- Starboard fin of a drone, below its separate tip; it slides on a boom. Datum: boom axis at the tube's rear end; mm.
- Boom: 36 diameter, M5 thread 26 ahead, reached from inboard. Square connector, 24 × 14, faces it 6 aft.
- Latch keeper: outboard, 24 from the axis, screws 144 and 154 ahead.
- Tailplane: end face 15 inboard, 90 up; M4 threads 23 and 85 aft, a 10 lead way 53 aft.
- Rudder: hinge line 122 aft at axis height, leaning 15.5° aft; nose radius 7, from 4 up. Hinge shank 4.5 × 18 at 56 up.
- Servo tray 60 × 73, inboard, centred 87 aft, 169 up, leaning likewise.
- Tip: starts 222 up, pins 5 at 60 and 140 aft.
- Loads: 100 N sideways, 120 N from the tailplane.
- Rain. 40 yearly.

Sleeve, servo bay, hinge seat and tailplane seat all meet in one thin aerofoil. Powder-printed PA12 makes that in one piece without tools, which suits 40 a year.

The fin is hollow with 1 mm walls. Material is thicker where something is held: 13 mm columns round the tailplane's screws, blocks round the hinge and the tray's screws, and the boom's sleeve. The sleeve takes 175 mm of boom in a 36.3 mm bore with a wall of about 2.3 mm, so side load becomes a long couple. A square pocket behind it seats the connector.

The fin reaches 114 mm below the boom's axis. The opening for the rudder stands 8 mm ahead of the hinge line, which clears the 7 mm nose.

At the top, the rear pin, the nearer one to the hinge line, locates the tip in a round hole. The front pin stands in a slot, so a small error in pitch doesn't matter. A 3 mm hole in the lower edge drains the hollow.

The part in build123d (millimetres):

```python
"""Starboard fin, drawn as the port one and mirrored at the end.

x runs forward, y to port and z up. The origin lies on the boom's axis, 1205 ahead of the tube's rear end.
"""

import math
from bisect import bisect
from functools import cache
from build123d import *

SIDES = {1: "port", -1: "starboard"}
GLUE = 0.1
CLEAR = {2.2: 2.5, 2.9: 3.2, 3: 3.4, 4: 4.5, 5: 5.5, 6: 6.6}  # clearance holes
PILOT = {2.2: 1.7, 2.9: 2}  # for tapping screws
SKIN = 1
UPPER = [(0, 0), (0, 0.045), (0.12, 0.095), (0.375, 0.1), (0.625, 0.06)]
LOWER = [(0, 0), (0, -0.025), (0.04, -0.05), (0.15, -0.051), (0.25, -0.045)]
BREAK_Y = 615
ROOT_LE = 184
ROOT_CHORD = 403
TIP_Y, TIP_LE, TIP_CHORD = 1880, 106, 163
SWEEP = math.degrees(math.atan((TIP_LE - TIP_CHORD - ROOT_LE + ROOT_CHORD) / (TIP_Y - BREAK_Y)))  # of the wing's trailing edge, whose wedge the tailplane shares
UP_SLOPE, DOWN_SLOPE = (math.degrees(math.atan(abs(s[-1][1]) / (1 - s[-1][0]) / math.cos(math.radians(SWEEP)))) for s in (UPPER, LOWER))
WEDGE = (UP_SLOPE + DOWN_SLOPE) / 2
SURFACE_CHORD = 52
COVE = 8
HINGE_D = 4.5
HINGE_L = 18
ROD_L = 70
SERVO_MID = 9
SERVO_T = 15
TRAY_MID_Y = 14.5
TRAY_SIZE = (60, 73)
TRAY_OPENING = (52, 53)
TRAY_SCREWS = [(SERVO_MID + x, TRAY_MID_Y + y) for x in (-21, 21) for y in (-31.5, 31.5)]
BOOM_Y = 585
BOOM_D = 36
REAR_BOOM_X = (-1205, -59)
PLUG_L = 14
PLUG_BODY = (24, 6)
NOSE_L = 6
NUT_AT = 26
FIN = [(-114, -1200, 2), (-111, -1178, 6), (-100, -1162, 9), (-60, -1121, 11.5), (-32, -1091, 11.5), (-16, -1066, 11.5),
       (0, -1058, 11.5), (16, -1066, 11.5), (36, -1099, 11.5), (80, -1132, 11.5), (205, -1221, 11.5), (255, -1256, 9.5),
       (300, -1288, 7.5), (318, -1306, 6), (326, -1335, 2)]
FIN_TE, FIN_TE_LEAN, FIN_KNEE, FIN_KNEE_LEAN, FIN_HEEL, FIN_WALL = -1391, 11.5, 110, 7.5, 6, 1
FIN_SPLIT, FIN_PIN_X, FIN_PIN_D = 222, (-1265, -1345), 5  # the tip is bonded on, to fit the printer
FIN_PIN_SLIDE = 1.2  # the rear pin locates the tip at the hinge line, and the front one stands in a slot
FIN_DRAIN_X, FIN_DRAIN_D = -1240, 3  # the hollow fin drains through its lower edge
SLEEVE_X, SLEEVE_END, SLEEVE_D, SLEEVE_PLAY, LATCH_SEAT = -1030, -1282, 41, 0.3, 24
SLEEVE_FLOOR = REAR_BOOM_X[0] - NOSE_L - PLUG_L
TAIL_BOLT_X, TAIL_BOLT_SEAT = REAR_BOOM_X[0] + NUT_AT, 20.6  # M5, from inboard
BLEND = [(-1300, 9.5, 14), (-1280, 13.5, 25), (-1260, 19, 33), (-1238, 21, 38), (-1150, 21, 40), (-1115, 21, 33), (-1080, 19.5, 17)]
RUDDER_X = -1327
RUDDER_LEAN = 15.5
RUDDER_Z = (1, 280)
RUDDER_HORN_Z = 134
RUDDER_HINGE_Z = (56, 240)
TAIL_Z, TAIL_LE, TAIL_CHORD, TAIL_KNEE, TAIL_Y = 90, -1161, 206, 89, 570  # tailplane: height, leading edge, chord, length of the taper, half span
TAIL_HALF = TAIL_KNEE * math.tan(math.radians(WEDGE))
ELEVATOR_X = TAIL_LE - TAIL_CHORD + SURFACE_CHORD
TAIL_SCREW_X, TAIL_SCREW_SEAT, TAIL_WAY_X, TAIL_WAY_D = (-1228, -1290), 7, -1258, 10
LATCH_REACH = 28
KEEPER_SCREWS = (8, 18)


def slope(angle):
    return math.tan(math.radians(angle))


def polar(radius, angle):
    return radius * math.cos(math.radians(angle)), radius * math.sin(math.radians(angle))


def through(rows, x):
    """The row at x on smooth curves through the given rows, which never overshoot them."""
    rates = [[(v - u) / (b[0] - a[0]) for u, v in zip(a, b)] for a, b in zip(rows, rows[1:])]
    ways = [rates[0], *([2 * p * q / (p + q) if p * q > 0 else 0 for p, q in zip(a, b)] for a, b in zip(rates, rates[1:])), rates[-1]]
    k = min(max(bisect([r[0] for r in rows], x) - 1, 0), len(rows) - 2)
    h = rows[k + 1][0] - rows[k][0]
    t = (x - rows[k][0]) / h
    return [(1 + 2 * t) * (1 - t) ** 2 * a + t * (1 - t) ** 2 * h * p + t * t * (3 - 2 * t) * b + t * t * (t - 1) * h * q
            for a, b, p, q in zip(rows[k], rows[k + 1], ways[k], ways[k + 1])]


def stations(rows, count, first=None, last=None, sizes=3):
    """Places at even steps along the outline, since a loft through uneven sections bulges."""
    first, last = rows[0][0] if first is None else first, rows[-1][0] if last is None else last
    fine = [through(rows, first + (last - first) * k / 400) for k in range(401)]
    run = [(0, first)]
    for a, b in zip(fine, fine[1:]):
        run.append((run[-1][0] + math.hypot(b[0] - a[0], max(abs(v - u) for u, v in zip(a[1:sizes + 1], b[1:sizes + 1]))), b[0]))
    return [through(run, run[-1][0] * k / (count - 1))[1] for k in range(count)]


def row_at(rows, x, wall=0.0, sizes=3):
    """The row at x, less a wall that is measured square to the surface."""
    a, row, b = (through(rows, x + dx) for dx in (-0.5, 0, 0.5))
    return [x, *(row[i] - wall * math.hypot(1, b[i] - a[i]) for i in range(1, sizes + 1)), *row[sizes + 1:]]


def curve(*points):
    return Edge.make_line(*points) if len(points) == 2 else Edge.make_bezier(*points)


def on_curve(points, value, along):
    """The other coordinate of a Bezier curve, where the coordinate along (0 or 1) has that value."""
    n, low, high = len(points) - 1, 0, 1
    for _ in range(40):
        t = (low + high) / 2
        spot = [sum(math.comb(n, k) * t ** k * (1 - t) ** (n - k) * p[i] for k, p in enumerate(points)) for i in (0, 1)]
        low, high = (t, high) if (spot[along] < value) == (points[-1][along] > points[0][along]) else (low, t)
    return spot[1 - along]


def slab_runs(lead, edge, half, knee, tip):
    """One side of a tail section: a round nose, a flat, a blend at the knee, and a straight run to an edge 2 x tip thick."""
    nose, blend = 0.2 * (lead - edge), 0.12 * knee
    ahead, behind = (edge + knee + blend, half), (edge + knee - blend, half - 0.12 * (half - tip))
    return [[(lead, 0), (lead, 0.55 * half), (lead - 0.35 * nose, half), (lead - nose, half)], [(lead - nose, half), ahead],
            [ahead, (edge + knee, half), behind], [behind, (edge, tip)]]


def tail_runs(end, grow=0.0):
    """The tailplane's section inside its skins, grown outward, as far back as x = end."""
    *runs, (a, b) = slab_runs(TAIL_LE + grow, TAIL_LE - TAIL_CHORD, TAIL_HALF + grow, TAIL_KNEE, grow)
    return [*runs, [a, (end, on_curve([a, b], end, 0))]]


def slab(runs, place=lambda x, y: (x, y, 0)):
    """The whole section of which the runs are one side."""
    x, y = runs[-1][-1]
    return Wire([*(curve(*[place(u, side * v) for u, v in run]) for side in (1, -1) for run in runs), curve(place(x, y), place(x, -y))])


def fin_edge(z):
    """The fin's trailing edge, and how far ahead of it the section starts to taper."""
    return FIN_TE - z * slope(FIN_TE_LEAN), FIN_KNEE - z * slope(FIN_KNEE_LEAN)


def fin_section(z, lead, half, wall=0.0):
    """The lowest sections rise toward the trailing edge."""
    heel = slope(FIN_HEEL) * max(z / FIN[0][0], 0) ** 2
    edge, knee = fin_edge(z + heel * (lead - fin_edge(z)[0]))
    runs = slab_runs(lead - 4 * wall, edge + 12 * wall, half, min(knee, 0.62 * (lead - edge)) - 12 * wall, 0.8)
    return slab(runs, lambda x, y: (x, y, z + heel * (lead - x)))


def blend_section(x, half, high):
    """Round at the crest, and hollow where it runs out into the fin."""
    foot = min(10.5, half - 2)
    flank = [(foot, high), (foot + 0.2 * (half - foot), 0.5 * high), (half, 0.36 * high), (half, 0)]
    runs = [[(x, a * y, b * z) for y, z in flank] for a in SIDES for b in SIDES]
    return Wire([*(curve(*run) for run in runs), curve(runs[0][0], runs[2][0]), curve(runs[1][0], runs[3][0])])


def rod(d, start, end, mode=Mode.ADD):
    way = Vector(end) - Vector(start)
    add(Solid.make_cylinder(d / 2, way.length, Plane(start, z_dir=way)), mode=mode)


def bore(d, start, end):
    rod(d, start, end, Mode.SUBTRACT)


def block(x, y, z, mode=Mode.ADD):
    """A box between two values on each axis."""
    add(Solid.make_box(*(abs(b - a) for a, b in (x, y, z)), Plane((min(x), min(y), min(z)))), mode=mode)


def about(middle, size):
    return middle - size / 2, middle + size / 2


def turned(profile, axis=Axis.Z, mode=Mode.ADD):
    """Revolves a polygon of (radius, height) about the axis."""
    across = Plane(axis.position, z_dir=axis.direction).x_dir
    corners = [axis.position + across * r + axis.direction * h for r, h in profile]
    add(Solid.revolve(Face(Wire.make_polygon(corners)), 360, axis), mode=mode)


BOOM_LATCH_X = SLEEVE_X + 15
TAIL_SERVO = Pos(math.sqrt(ROD_L ** 2 - (SERVO_T / 2 - TAIL_HALF - SKIN) ** 2), 0, SERVO_T / 2 - TAIL_HALF - SKIN)


def rudder_place(z, side=1):
    """On the rudder's hinge: x square to it, and z outboard, so that the servo lies inboard."""
    return Plane((RUDDER_X - z * slope(RUDDER_LEAN), 0, z), x_dir=(1, 0, slope(RUDDER_LEAN)), z_dir=(0, side, 0)).location


RUDDER_HINGES = [(RUDDER_HORN_Z - z) / polar(1, RUDDER_LEAN)[0] for z in RUDDER_HINGE_Z]  # along the port hinge, from the horn


def rudder_bay(cove, more=0.0):
    """What lies behind that distance from the hinge, between the rudder's ends."""
    low, high = RUDDER_Z[0] - more, RUDDER_Z[1] + more
    ahead = lambda z: RUDDER_X - z * slope(RUDDER_LEAN) + cove / polar(1, RUDDER_LEAN)[0]
    outline = Face(Wire.make_polygon([(ahead(low), -20, low), (ahead(high), -20, high), (-1500, -20, high), (-1500, -20, low)]))
    return Solid.extrude(outline, (0, 40, 0))


@cache
def whole_fin():
    """Hollow, with the boom's sleeve, the tailplane's seat and the rudder servo's bay."""
    hinge, face = rudder_place(RUDDER_HORN_Z), TAIL_Y - BOOM_Y
    tray = hinge * TAIL_SERVO
    with BuildPart() as room:
        add(Solid.make_loft([fin_section(*row_at(FIN, z, FIN_WALL, 2), FIN_WALL) for z in stations(FIN, 32, -96, 310, 2)]))
        block((-1500, -1000), (-20, 20), about(FIN_SPLIT, 4), Mode.SUBTRACT)
        rod(SLEEVE_D - 0.6, (SLEEVE_X, 0, 0), (SLEEVE_END + 25, 0, 0), Mode.SUBTRACT)
        add(rudder_bay(COVE + 2, 2), mode=Mode.SUBTRACT)
        for x in TAIL_SCREW_X:
            bore(13, (x, -20, TAIL_Z), (x, 20, TAIL_Z))
        with Locations(hinge):
            for y in RUDDER_HINGES:
                block((0, HINGE_L + 3), about(y, 10), (-20, 20), Mode.SUBTRACT)
        with Locations(tray):
            block(about(SERVO_MID, TRAY_SIZE[0] + 4), about(-TRAY_MID_Y, TRAY_SIZE[1] + 4), (-20, -SERVO_T / 2 + 2), Mode.SUBTRACT)
            for x, y in TRAY_SCREWS:
                bore(6.5, (x, -y, -20), (x, -y, 20))
    with BuildPart() as fin:
        add(Solid.make_loft([fin_section(*row_at(FIN, z, 0, 2)) for z in stations(FIN, 44, sizes=2)]))
        with BuildSketch(Plane.XZ):
            with BuildLine():
                Polyline((SLEEVE_END, 0), (SLEEVE_X, 0), (SLEEVE_X, SLEEVE_D / 2), (SLEEVE_END + 45, SLEEVE_D / 2))
                Bezier((SLEEVE_END + 45, SLEEVE_D / 2), (SLEEVE_END, SLEEVE_D / 2), (SLEEVE_END, 0))
            make_face()
        revolve(axis=Axis.X)
        add(Solid.make_loft([blend_section(*through(BLEND, x)) for x in stations(BLEND, 20, sizes=2)]))
        block((BOOM_LATCH_X - LATCH_REACH - KEEPER_SCREWS[1] - 5, BOOM_LATCH_X - LATCH_REACH + 5), (0, LATCH_SEAT), (-4.5, 4.5))
        extrude(Pos(0, face, TAIL_Z) * Rot(90, 0, 0) * Face(slab(tail_runs(ELEVATOR_X + COVE, SKIN))), -face - 2, dir=(0, 1, 0))
        add(room.part, mode=Mode.SUBTRACT)
        add(rudder_bay(COVE), mode=Mode.SUBTRACT)
        r = (BOOM_D + SLEEVE_PLAY) / 2
        turned([(0, SLEEVE_X), (r + 0.8, SLEEVE_X), (r, SLEEVE_X - 0.8), (r, SLEEVE_FLOOR + PLUG_L), (11, SLEEVE_FLOOR + PLUG_L), (11, SLEEVE_END + 28),
                (0, SLEEVE_END + 28)], Axis.X, Mode.SUBTRACT)
        with BuildSketch(Plane.YZ.offset(SLEEVE_FLOOR)):
            RectangleRounded(PLUG_BODY[0] + GLUE, PLUG_BODY[0] + GLUE, PLUG_BODY[1])
        extrude(amount=PLUG_L, mode=Mode.SUBTRACT)
        bore(CLEAR[5], (TAIL_BOLT_X, 0, 0), (TAIL_BOLT_X, -30, 0))
        bore(11, (TAIL_BOLT_X, -TAIL_BOLT_SEAT, 0), (TAIL_BOLT_X, -30, 0))
        bore(12, (SLEEVE_FLOOR - 16, 0, -30), (SLEEVE_FLOOR - 16, 0, 30))  # for the leads, and to let the powder out
        for x in KEEPER_SCREWS:
            bore(PILOT[2.2], (BOOM_LATCH_X - LATCH_REACH - x, 10, 0), (BOOM_LATCH_X - LATCH_REACH - x, 30, 0))
        bore(8, *((sum(FIN_PIN_X) / 2, 0, z) for z in about(FIN_SPLIT, 6)))
        bore(TAIL_WAY_D, (TAIL_WAY_X, face, TAIL_Z), (TAIL_WAY_X, 0, TAIL_Z))
        for x in TAIL_SCREW_X:
            bore(CLEAR[4], (x, -20, TAIL_Z), (x, 20, TAIL_Z))
            bore(8.2, (x, TAIL_SCREW_SEAT, TAIL_Z), (x, 20, TAIL_Z))
        with Locations(hinge):
            for y in RUDDER_HINGES:
                bore(HINGE_D + GLUE, (0, y, 0), (HINGE_L + 1, y, 0))
        with Locations(tray):
            block(about(SERVO_MID, TRAY_SIZE[0] + 0.6), about(-TRAY_MID_Y, TRAY_SIZE[1] + 0.6), (-SERVO_T, -SERVO_T / 2), Mode.SUBTRACT)
            block(about(SERVO_MID, TRAY_OPENING[0]), about(-TRAY_MID_Y, TRAY_OPENING[1]), (-SERVO_T, SERVO_T / 2 + 0.5), Mode.SUBTRACT)
            for x, y in TRAY_SCREWS:
                bore(PILOT[2.2], (x, -y, -SERVO_T), (x, -y, 2))
    return fin.part


@cache
def make_port_fin():
    with BuildPart() as fin:
        add(whole_fin())
        split(bisect_by=Plane.XY.offset(FIN_SPLIT), keep=Keep.BOTTOM)
        front, rear = FIN_PIN_X
        bore(FIN_PIN_D + 2 * GLUE, (rear, 0, FIN_SPLIT), (rear, 0, FIN_SPLIT - 3))
        with BuildSketch(Plane.XY.offset(FIN_SPLIT)):
            with Locations((front, 0)):
                SlotCenterToCenter(FIN_PIN_SLIDE, FIN_PIN_D + 2 * GLUE)
        extrude(amount=-3, mode=Mode.SUBTRACT)
        bore(FIN_DRAIN_D, (FIN_DRAIN_X, 0, FIN[0][0]), (FIN_DRAIN_X, 0, -SLEEVE_D))
    return fin.part


part = make_port_fin()

with BuildPart() as mirrored:
    add(part.mirror(Plane.XZ))

result = mirrored.part
```
